- Closes the filler of a drone's spray tank; opened many times a day with wet gloves.
- Datum: the tank face on which the neck stands, on the neck's axis. The face slopes by 25 degrees, and the neck leans with it.
- Neck: male thread M90 x 2, from 6 to 14.5 mm; level lip at 17 mm, between 82.4 and 87.1 mm in diameter.
- A flat gasket ring, 80 x 88.2 x 3 mm, must be held in the cap and squeezed by 1 mm on the lip.
- Air must enter as the tank empties, through a snap-in valve for a 6 mm hole in a 2.5 mm wall; its head is 10 mm across.
- Pesticides, sun, hosing, drops onto hard ground.
- Hand torque only.
- Quantity: 4,000 a year.

Wet gloves need size more than strength, so the cap is 120 mm across, well beyond the thread. An inner ring carries the thread and an outer skirt takes the hand. Both hang from one top about 2.5 mm thick, which saves a solid rim that would sink in moulding. Above the gasket's ledge, though, the ring itself is 6 mm across, and if solid it would sink there. A groove in the top over the ring, 2 mm wide, 4.5 mm deep and 89.4 mm in mean diameter, leaves walls of about 2 mm, and 2.5 mm over the ledge.

The middle is dished, and a 66 mm bar stands across it as a second grip. The bar ends half a millimetre below the rim, so a cap dropped on its top lands on the rim. Dropped the other way up, it lands on the skirt, which ends 5 mm above the tank face and reaches 1 mm lower than the ring. With a skirt 3 mm shorter the ring would stand out by 2 mm, and the mouth of its thread would take the blow. The air valve sits in the dish too, 12 mm off centre to clear the bar. The neck's lean keeps water in the dish below the valve's mouth, wherever the cap stops turning.

Above the thread a ledge at 19 mm backs the gasket, 2 mm above the neck's lip, which gives the squeeze asked for. The bore above the thread holds the ring by its edge.

PP resists the chemicals and takes knocks. Sun turns plain PP brittle, so it must be a black grade stabilised against UV. The thread is cut on a lathe after moulding, so the mould opens straight.

The part in build123d (millimetres):

```python
"""Filler cap."""

import math
from collections import namedtuple
from functools import cache
from build123d import *

NECK_D = 90
CAP_D = 120
NECK_H = 19
NECK_CORE = 87.9
NECK_THREAD = (6, 14.5)
BREATHER_Y = 12
BREATHER_HOLE = 6
PITCH = {3: 0.5, 4: 0.7, 5: 0.8, 6: 1, 8: 1.25, 10: 1.5, 12: 1.5}  # M12 is a fine thread
CUT = Mode.SUBTRACT
ASIDE = Mode.PRIVATE
X, Y, Z = Vector(1, 0, 0), Vector(0, 1, 0), Vector(0, 0, 1)


def tan(degrees):
    return math.tan(math.radians(degrees))


def rect(a0, a1, b0, b1, r=0):
    return [(a0, b0, r), (a1, b0, r), (a1, b1, r), (a0, b1, r)]


def point(frame, x, y, z):
    return (frame * Pos(x, y, z)).position


def way(frame, v):
    return point(frame, *v) - frame.position


def sketch(points, axis="z", at=0, inset=0, frame=Location()):
    """A face across an axis, through corners (a, b) or (a, b, radius), drawn in by inset."""
    flat = [Vector(p[0], p[1]) for p in points]
    sense = math.copysign(1, sum(a.cross(b).Z for a, b in zip(flat, flat[1:] + flat[:1])))
    lift = {"x": lambda v: Vector(at, v.X, v.Y), "y": lambda v: Vector(v.X, at, v.Y), "z": lambda v: Vector(v.X, v.Y, at)}[axis]
    corners = []
    for k, p in enumerate(flat):
        a, b = (p - flat[k - 1]).normalized(), (flat[(k + 1) % len(flat)] - p).normalized()
        p = p + (Z.cross(a) + Z.cross(b)) * (sense * inset / (1 + a.dot(b)))
        turn = math.atan2(a.cross(b).Z, a.dot(b))
        if len(points[k]) > 2 and points[k][2]:
            r = max(points[k][2] - inset * sense * math.copysign(1, turn), 0.3)
            reach = r * math.tan(abs(turn) / 2)
            corners.append([p - a * reach, p + (b - a).normalized() * (r / math.cos(turn / 2) - r), p + b * reach])
        else:
            corners.append([p])
    edges = []
    for here, there in zip(corners, corners[1:] + corners[:1]):
        if len(here) == 3:
            edges.append(Edge.make_three_point_arc(*map(lift, here)))
        if (here[-1] - there[0]).length > 1e-5:
            edges.append(Edge.make_line(lift(here[-1]), lift(there[0])))
    return frame * Face(Wire(edges))


def pad(points, axis, start, end, draft=0, inset=0, frame=Location(), mode=Mode.ADD):
    """Extrudes an outline along an axis from start to end, leaning in by the draft."""
    face = sketch(points, axis, start, inset, frame)
    if draft:
        return loft([face, sketch(points, axis, end, inset + abs(end - start) * tan(draft), frame)], ruled=True, mode=mode)
    return extrude(face, amount=abs(end - start), dir=way(frame, {"x": X, "y": Y, "z": Z}[axis] * (end - start)), mode=mode)


def turned(profile, frame=Location(), mode=Mode.ADD):
    """Revolves an outline of (radius, height) about the frame's z."""
    return revolve(sketch(profile, "y", frame=frame), Axis(frame.position, way(frame, Z)), mode=mode)


def tube(bore, outside, z0, z1, edge=0):
    """The half section of a ring, with chamfered outer edges."""
    r = outside / 2
    return [(bore / 2, z0), *([(r - edge, z0), (r, z0 + edge), (r, z1 - edge), (r - edge, z1)] if edge else [(r, z0), (r, z1)]), (bore / 2, z1)]


Bore = namedtuple("Bore", "at along d depth kind lead", defaults=["clear", 0])  # kind: clear, pilot, tap, ream or spot (flat bottom); lead: the chamfer at its mouth


def bore_solid(b):
    """A tapped hole stands at its major diameter, over the tap drill's run-out and point."""
    r, core = b.d / 2, (b.d - PITCH[b.d]) / 2 if b.kind == "tap" else b.d / 2
    run_out = [(core, b.depth), (core, b.depth + 2 * PITCH[b.d])] if b.kind == "tap" else []
    tip = (run_out[-1][1] if run_out else b.depth) + (0 if b.kind == "spot" else 0.6 * core)
    mouth = [(r + b.lead, 0), (r, b.lead)] if b.lead else [(r, 0)]
    return turned([(0, 0), *mouth, (r, b.depth), *run_out, (0, tip)], Plane(b.at, z_dir=b.along).location, ASIDE)


def drill(bores):
    if bores:
        add([bore_solid(b) for b in bores], mode=CUT)


BREATHER = Bore((0, BREATHER_Y, NECK_H + 1), -Z, BREATHER_HOLE, 4)


@cache
def filler_cap_moulding():
    r, top, bore = CAP_D / 2, NECK_H + 7, NECK_CORE / 2
    groove = [(bore + 1.75, top), (bore + 1.65, top - 4.5, 0.5), (bore - 0.15, top - 4.5, 0.5), (bore - 0.25, top)]  # thins the ring over the gasket's ledge, against sinking
    with BuildPart() as cap:
        turned([(0, NECK_H - 2), (31, NECK_H - 2), (37.5, top - 2.5), (bore - 2.4, top - 2.5), (bore - 2.2, NECK_H), (bore - 0.13, NECK_H), (bore, NECK_THREAD[0]), (bore + 3.6, NECK_THREAD[0]), (bore + 3.8, top - 2.5), (r - 4, top - 2.5),
                (r - 2.4, 5), (r, 5), (r - 1.4, top, 3), *groove, (36, top, 2), (30, NECK_H + 0.5, 2), (0, NECK_H + 0.5)])  # the skirt ends below the ring, to shield its thread in a drop
        pad(rect(-33, 33, -1.7, 1.7), "z", NECK_H - 0.5, top - 0.5, 2)  # grip
    return cap.part


with BuildPart() as cap:
    add(filler_cap_moulding())
    turned(tube(NECK_CORE - 1, NECK_D, NECK_THREAD[0] - 1, NECK_THREAD[1]), mode=CUT)
    drill([BREATHER])

result = cap.part
```
